In the first stage of an enclosed gear unit, this wheel takes a motor's torque to a countershaft. Measure along the shaft from the wheel's rear face.

- Driving pinion: 16 teeth, module 2, 20° spur, profile shift +0.3, at 75 mm centres. Its teeth span −2 to 24 mm. The ratio should be near 3.7.
- Tooth force 1.65 kN at 1,450 rpm of the pinion, 2.2 times that at a start; both directions.
- Shaft: 28.035 mm, with a key 8 × 7 × 25 standing 3 mm out of it. Torque 97 N m.
- A 35 mm spacer bears on the rear face. At 32 mm the inner ring of a bearing bears on the other side.
- Fixed walls lie at −4 mm and at 25 mm. The second has a 62 mm opening round the shaft.
- It dips in oil. Planned output is 1,500 a year.

At 75 mm centres and module 2 the two wheels share 75 teeth, so this one has 59 and the ratio is 3.69. Its profile shift of −0.3 balances the pinion's +0.3 and keeps the standard centres.

The teeth are 22 mm wide, which leaves 3 mm to the front wall. A hub of 41 mm carries on through the wall's opening to reach the bearing at 32 mm. The wheel is turned from a slug of 16MnCr5, hobbed and case-hardened, because the teeth see every load in both directions. Their ends are chamfered to find the mesh.

The bore is ground to 28 mm, 0.035 mm tight on the shaft, and has a broached keyway. By itself the key would bear 97 N m at 136 MPa over its straight 17 mm. Six 20 mm holes save about 0.3 kg and leave a rim of nearly 8 mm under the teeth.

The part in build123d (millimetres):

```python
"""Input wheel."""

import math
from build123d import *

keyway_fillet = 0.5
pressure_angle, hob_tip, gear_shift = 20, 0.38, 0.3
first_module = 2
wheel_teeth = 59
first_backlash = 0.1
tooth_chamfer = 1
wheel_width = 22
wheel_bore = 28
wheel_hub_d = 41
wheel_hub_length = 10
wheel_hole_count, wheel_hole_circle, wheel_hole_d = 6, 76, 20
wheel_key = (8, 7, 25, 4, 3.3)  # DIN 6885
seat_lead = 1


def tan(degrees):
    return math.tan(math.radians(degrees))


def polar(radius, degrees, z=0):
    return Vector(radius * math.cos(math.radians(degrees)), radius * math.sin(math.radians(degrees)), z)


def spaced(count, start=0):
    return [start + 360 * k / count for k in range(count)]


def outline(*corners, plane=Plane.XY):
    """A sketch through corners (u, v), or (u, v, radius) where one is rounded."""
    with BuildSketch(plane) as sketch:
        with BuildLine():
            Polyline(*[c[:2] for c in corners], close=True)
        make_face()
        for u, v, *radius in corners:
            if radius:
                fillet(sketch.vertices().sort_by_distance((u, v, 0))[0], radius[0])
    return sketch.sketch


def half_section(*corners):
    """Half the section of a round piece, through corners (r, z)."""
    return outline(*corners, plane=Plane.XZ)


def hub_keyway(key, bore):
    """The section of a broached keyway on the +x side of a bore."""
    half, reach = key[0] / 2, bore / 2 + key[4]
    return outline((0, -half), (reach, -half, keyway_fillet), (reach, half, keyway_fillet), (0, half))


def tip_diameter(module, teeth, shift):
    return module * (teeth + 2 + 2 * shift)


def involute_angle(module, teeth, shift, thinning, radius):
    """Half the angle of a tooth at that radius, in degrees."""
    pressure, pitch_radius = math.radians(pressure_angle), module * teeth / 2
    local = math.acos(min(1, pitch_radius * math.cos(pressure) / radius))
    thickness = module * (math.pi / 2 + 2 * shift * math.tan(pressure)) - thinning
    return math.degrees(thickness / (2 * pitch_radius) + math.tan(pressure) - pressure - math.tan(local) + local)


def hobbed_flank(module, teeth, shift, backlash):
    """Radius and half angle along a flank: the fillet that the hob's tip leaves, then the involute."""
    pitch_radius, tip = module * teeth / 2, hob_tip * module
    depth = (1.25 - shift) * module - tip
    offset = module * (math.pi / 4 - 1.25 * tan(pressure_angle)) + backlash / 2 - tip * tan(45 - pressure_angle / 2)
    flank = []
    for slope in (90, 70, 50, 35, 26, pressure_angle):
        roll = depth / tan(slope)
        cut = Vector(roll, pitch_radius - depth) + polar(tip, -slope)
        flank.append((cut.length, 180 / teeth - math.degrees(math.atan2(cut.X, cut.Y) - (roll - offset) / pitch_radius)))
    start, end = flank[-1][0], tip_diameter(module, teeth, shift) / 2
    radii = [start + (end - start) * k / 6 for k in range(1, 7)]
    return flank + [(radius, involute_angle(module, teeth, shift, backlash, radius)) for radius in radii]


def toothed(teeth, flank, z=0):
    """A sketch of a wheel with that flank; a tooth points along +x."""
    (root, root_angle), (tip, tip_angle) = flank[0], flank[-1]
    edges = []
    for turn in spaced(teeth):
        edges += [
            Edge.make_spline([polar(radius, turn - angle, z) for radius, angle in flank]),
            Edge.make_three_point_arc(polar(tip, turn - tip_angle, z), polar(tip, turn, z), polar(tip, turn + tip_angle, z)),
            Edge.make_spline([polar(radius, turn + angle, z) for radius, angle in reversed(flank)]),
            Edge.make_three_point_arc(polar(root, turn + root_angle, z), polar(root, turn + 180 / teeth, z), polar(root, turn + 360 / teeth - root_angle, z)),
        ]
    return Face(Wire(edges))


def lead_thinning(relief, share):
    """What the crown takes off the thickness of a pinion's teeth, at that share of their width from the bearing's side."""
    return 2 * relief * (1 - share) ** 2 / math.cos(math.radians(pressure_angle))


def chamfered_teeth(module, teeth, shift, backlash, z, width, relief=0):
    """A hobbed wheel on z, with the ends of its teeth chamfered so that they find their mesh."""
    corner, top = tip_diameter(module, teeth, shift) / 2 - tooth_chamfer, z + width
    beyond = 2 * tooth_chamfer
    with BuildPart() as wheel:
        if relief:
            loft([toothed(teeth, hobbed_flank(module, teeth, shift, backlash + lead_thinning(relief, share)), z + share * width) for share in (0, 0.5, 1)])
        else:
            extrude(toothed(teeth, hobbed_flank(module, teeth, shift, backlash), z), width, dir=(0, 0, 1))
        revolve(half_section((0, z), (corner, z), (corner + beyond, z + beyond), (corner + beyond, top - beyond), (corner, top), (0, top)), Axis.Z, mode=Mode.INTERSECT)
    return wheel.part


height = wheel_width + wheel_hub_length
with BuildPart() as wheel:
    add(chamfered_teeth(first_module, wheel_teeth, -gear_shift, first_backlash, 0, wheel_width))
    revolve(half_section((0, wheel_width), (wheel_hub_d / 2 + 2, wheel_width), (wheel_hub_d / 2, wheel_width, 1), (wheel_hub_d / 2, height - 0.5), (wheel_hub_d / 2 - 0.5, height), (0, height)), Axis.Z)
    with PolarLocations(wheel_hole_circle / 2, wheel_hole_count, 180 / wheel_hole_count):
        Hole(wheel_hole_d / 2)
    with Locations((0, 0, height)):
        CounterSinkHole(wheel_bore / 2, wheel_bore / 2 + seat_lead, counter_sink_angle=90)
    extrude(hub_keyway(wheel_key, wheel_bore), height, dir=(0, 0, 1), mode=Mode.SUBTRACT)

result = wheel.part
```
